- Job: bring four motor leads out through the rim of an end cap, and pass any tug on them to that cap.
- Datum: the motor's axis for radii, the stator's end face for heights.
- Cap: an opening 8.3 mm wide and 3 mm high through the rim. Behind the rim it is 10.6 mm wide, out to radius 16.5. The rim's outside is at 18.2.
- Stator: Ø34.5, its end face level with the open side of the cap. The block must never hold the cap off it.
- Leads: four, Ø1, 1.4 mm apart, at height 1.5.
- Circuit board: 6.2 wide, 0.6 thick, its outer edge at radius 17.3. Board and lead ends are potted in place with resin.
- Air up to 50 °C outside, windings at 115 °C close by.
- Plastic walls from our tools: 0.6 mm or more.
- One per motor, 100,000 a year.

The block is a cup that serves as its own potting mould. It is moulded in PA6, 8 mm wide and 3 mm high, and reaches 1 mm past the rim.

Inside, a room 6.4 × 1.3 mm takes the board and its joints, between walls of about 0.8 mm or more and, toward the stator, 0.7 mm. The board stops on the room's outer end. From there a slot 1.25 mm high lets the four leads out side by side. Room and slot both widen toward the motor, so one core forms them and draws out that way.

Lugs make the inner end 9.6 mm wide, 0.8 mm more on each side. They catch behind the rim, so a pull runs from lead to resin to block to cap.

The underside is relieved by 0.15 mm wherever it lies over the stator, which leaves the cap free to seat.

CAD program (build123d, mm):

```python
"""Lead block."""

from build123d import *

CAP_D, CAP_L = 36.5, 4
STACK_D = 34.5
BLOCK_W, BLOCK_L, BLOCK_TOP = 8, 3, CAP_D / 2 + 1
LEAD_STATION = 2.5
LEAD_PITCH = 1.4
LEADS = [(k - 1.5) * LEAD_PITCH for k in range(4)]
MOULD_DRAFT = 0.5
BOARD_W = 6.2
BOARD_OUT = 17.3
BLOCK_IN, BLOCK_PLAY, BLOCK_WALL, BOARD_PLAY = 15.5, 0.15, 0.85, 0.1  # the block is a cup for board and potting
BARB_W, BARB_H, BARB_OUT = 9.6, 2.4, 16.35  # lugs behind the cap's rim take a pull on the leads
LEAD_H = CAP_L - LEAD_STATION


def block_cup():
    """The room for the board and its joints; the board stops on its floor."""
    with BuildPart() as cup:
        with BuildSketch(Plane.XZ.offset(-BOARD_OUT)):
            with Locations((0, LEAD_H)):
                Rectangle(BOARD_W + 2 * BOARD_PLAY, BLOCK_L - 2 * BLOCK_WALL)
        extrude(amount=BOARD_OUT - BLOCK_IN, dir=(0, -1, 0), taper=-MOULD_DRAFT)
    return cup.part


def lead_slot():
    """The leads' way out, narrowing outward."""
    with BuildPart() as way_out:
        with BuildSketch(Plane.XZ.offset(-BOARD_OUT)):
            with Locations((0, LEAD_H)):
                SlotCenterToCenter(LEADS[-1] - LEADS[0], BLOCK_L - 2 * BLOCK_WALL - BOARD_PLAY / 2)
        extrude(amount=BLOCK_TOP - BOARD_OUT, dir=(0, 1, 0), taper=MOULD_DRAFT)
    return way_out.part


def stack_relief():
    """Clear of the stack, so that the block never holds the cap off its seat."""
    with BuildPart() as relief:
        with BuildSketch(Plane.XZ.offset(-BLOCK_IN)):
            with Locations((0, BLOCK_PLAY)):
                Rectangle(BARB_W + 2, BLOCK_L, align=(Align.CENTER, Align.MAX))
        extrude(amount=STACK_D / 2 + BLOCK_PLAY - BLOCK_IN, dir=(0, 1, 0), taper=MOULD_DRAFT)
    return relief.part


hollows = [block_cup(), lead_slot(), stack_relief()]
with BuildPart() as block:
    with BuildSketch(Plane.XZ.offset(-BARB_OUT)):
        Rectangle(BLOCK_W, BLOCK_L, align=(Align.CENTER, Align.MIN))
    extrude(amount=BLOCK_TOP - BARB_OUT, dir=(0, 1, 0), taper=MOULD_DRAFT)
    for width, height in ((BLOCK_W, BLOCK_L), (BARB_W, BARB_H)):
        with BuildSketch(Plane.XZ.offset(-BARB_OUT)):
            Rectangle(width, height, align=(Align.CENTER, Align.MIN))
        extrude(amount=BARB_OUT - BLOCK_IN, dir=(0, -1, 0), taper=MOULD_DRAFT)
    add(hollows, mode=Mode.SUBTRACT)

result = block.part
```
